Sheet-metal cover behind a robot's elbow: design its left wall.

**Datum:** the elbow axis, x forward, z up, y to the left.

- The cover's bent band is 2 mm thick. Its inner skin runs through (x, z) = (148, −127), (−190, −127), (−245, 40), (−100, 290), (−55, 328) and (148, 328). Its left edge is at y = 143, and runs in to y = 123 at the first of these points. The wall is welded to it.
- A casting's flat web begins at y = 148.
- A motor on the axis, with a seat of 122 mm radius, passes through the wall's plane.
- A motor plate stands from x = 130 to 152 and from z = 82 to 328, and reaches out to y = ±143. The cover slides over it, and is screwed to its top and its right side.
- Cables come through a slot in the web, centred on (82, 187), 100 × 64 mm and tilted 20°. They run down and back to the motors.
- The finished cover slides on from behind, with motor and cables in place.
- Damp hall; no load but its own weight and vibration. 300 a year.

The cover moves forward over a motor and cables that are already there, so the wall cannot be a closed plate with a hole. It has to be open toward the front.

I cut away a circle of 164 mm radius round the axis, everything ahead of x = −20 up to z = 240, and the lower front. That clears the motor's seat by 42 mm and the top of the cable slot by about 15 mm. What remains is a hooked strip: 90 mm high along the top, and down the rear to about 22 mm wide at the foot.

The outer edge follows the band's inner skin, set out by 2 mm. The wall thus lies on the band's edge, flush with its outside, and gives a corner seam along the top and the rear. Its own 2 mm end at y = 145, 3 mm short of the web.

The top strip ends at x = 128, 2 mm behind the motor plate. Carried on to the front of the outline at x = 150, it would run 20 mm over the side of the plate with no gap: both faces would lie at y = 143, and with powder on it the wall would bind as the cover slides on.

It is laser-cut from DC01, which welds cleanly to the band, and powder coated with the finished cover. The cut edges need deburring by hand, as cables pass them.

CAD program (CadQuery, mm):

```python
"""Elbow left side, drawn flat from the elbow axis: x forward, y up (the brief's z), and z to the right, from the outer face at the brief's y = 145."""

import cadquery as cq

COVER_SHEET = 2
ELBOW_R = 170
CASE_Z = (82, 328)
MOTOR_FACE = 130  # rear face of the motor plate

ELBOW_COVER = [(148, -127), (-190, -127), (-245, 40), (-100, 290), (-55, CASE_Z[1]), (148, CASE_Z[1])]

plate = cq.Workplane("XY").polyline(ELBOW_COVER).close().offset2D(COVER_SHEET).extrude(COVER_SHEET)
plate = plate.cut(cq.Workplane("XY").circle(ELBOW_R - 6).extrude(COVER_SHEET))

# the top strip ends 2 behind the motor plate
plate = plate.cut(
    cq.Workplane("XY")
    .polyline([(-170, -140), (200, -140), (200, 340), (MOTOR_FACE - 2, 340), (MOTOR_FACE - 2, 240), (-20, 240), (-20, 0), (-170, 0)])
    .close()
    .extrude(COVER_SHEET)
)

result = plate
```
